Four motor leads, each 1.5 mm across and 3 mm apart, leave a stepper motor through a window in its rear casting. Something must close the window round them and keep a tug from reaching the coils.

Datum: the top of the stator stack and the motor wall's outer face. The stack forms the window's lower edge. The window is 13 wide there, about 12.1 at its roof, and 7 high; the casting comes down over it during assembly. The leads pass 5 mm above the stack. Inward there are 6.2 mm to the coils' plastic frame, and outward nothing may stand proud, since the controller is screwed flat against the wall. The windings may reach 130 °C. Build rate: 6,000 motors a year, one window each.

At 130 °C beside the windings silicone keeps its spring, where many cheaper rubbers harden. The piece is pressed from a weighed charge, with four pins in the mould for the lead holes.

It is 7.7 mm high at its outer face when free, 7.5 at the inner end for draft, and the window 7, so the casting squeezes it by 0.7 mm, or 9 %, outside and 0.5 mm, or 7 %, inside as the motor is screwed together. That closes the holes on the leads without any other fastening. The holes have the leads' own 1.5 mm, so they grip as soon as the squeeze starts.

Its sides lean like the window's, 13.4 mm wide below and 12.4 above, for a light press on both flanks. It is 5 mm thick and, when free, starts 0.6 mm inside the wall's outer face and ends 0.6 mm short of the coils' frame.

It needs that room at both ends. Silicone keeps its volume, and the window squeezes its section, less the leads, from about 90 to 81 mm², so it grows some 0.6 mm longer, or about 0.3 mm at each end, and stays within the wall and clear of the frame. A piece 5.8 mm thick that started flush with the wall's face would stand about 0.3 mm proud of it, under the controller. If the piece is set further in, even against the frame, it still stays within the wall.

The part in build123d (millimetres):

```python
"""Lead grommet. Squeezed between stator and rear shield, it grips the four phase leads.

y is up from the top of the stack, and z runs inward from the wall's outer face. stator_top, lead_z and lead_roof are heights from the motor's flange face.
"""

from dataclasses import dataclass
from build123d import *

stator_top = 41.5
lead_z = 46.5
lead_d = 1.5
lead_pitch = 3
lead_window = 13
leads = [(k - 1.5) * lead_pitch for k in range(4)]
WAYS = {"+X": (1, 0, 0), "-X": (-1, 0, 0), "+Y": (0, 1, 0), "-Y": (0, -1, 0), "+Z": (0, 0, 1), "-Z": (0, 0, -1)}
THREADS = {2.5: (0.45, 2.05), 3: (0.5, 2.5), 4: (0.7, 3.3), 5: (0.8, 4.2), 6: (1, 5), 9.728: (0.907, 8.8)}  # pitch, tap drill; 9.728 is G1/8
DOWN = (Align.CENTER, Align.CENTER, Align.MAX)
CUT = Mode.SUBTRACT


@dataclass
class Holes:
    """Like holes whose mouths face one way. kind: drill, flat (flat-bottomed), mill (a shallow fitting seat), tap, ream, bore, or lead for the chamfer alone; lead: the 45 degree chamfer at the mouth."""
    side: str
    spots: list
    d: float
    depth: float
    kind: str = "drill"
    lead: float = 0
    through: bool = False
    drilled: float = 0

    def __post_init__(self):
        if self.kind == "tap" and not self.drilled:
            self.drilled = self.depth + (0 if self.through else 2.5 * THREADS[self.d][0])


def drill(*sets):
    """Cuts holes in the piece that is being built."""
    for holes in sets:
        with Locations(*[Plane(spot, z_dir=WAYS[holes.side]) for spot in holes.spots]):
            Cylinder(holes.d / 2, holes.depth, align=DOWN, mode=CUT)
            if holes.drilled > holes.depth:
                Cylinder(THREADS[holes.d][1] / 2, holes.drilled, align=DOWN, mode=CUT)
            if holes.lead:
                Cone(holes.d / 2, holes.d / 2 + holes.lead, holes.lead, align=DOWN, mode=CUT)


def outline(points, mode=Mode.ADD):
    """A polygon through points, in either sense."""
    turn = sum(a[0] * b[1] - a[1] * b[0] for a, b in zip(points, points[1:] + points[:1]))
    Polygon(*(points if turn > 0 else points[::-1]), align=None, mode=mode)


def both_sides(half):
    """A half outline that starts and ends beside the vertical axis, with its mirror image."""
    return half + [(-u, v) for u, v in half[::-1]]


lead_roof = 48.5
grommet_t, grommet_h = 5, 1.1 * (lead_roof - stator_top)
grommet_inset = 0.6  # from the wall's outer face; the squeeze makes the piece some 0.3 longer at each end

with BuildPart() as grommet:
    with BuildSketch(Plane.XY.offset(grommet_inset)) as face:
        outline(both_sides([(lead_window / 2 + 0.2, 0), (lead_window / 2 - 0.3, grommet_h)]))
        fillet(face.vertices(), 0.4)
    extrude(amount=grommet_t, taper=1)
    drill(Holes("+Z", [(x, lead_z - stator_top, grommet_inset + grommet_t) for x in leads], lead_d, grommet_t))

result = grommet.part
```
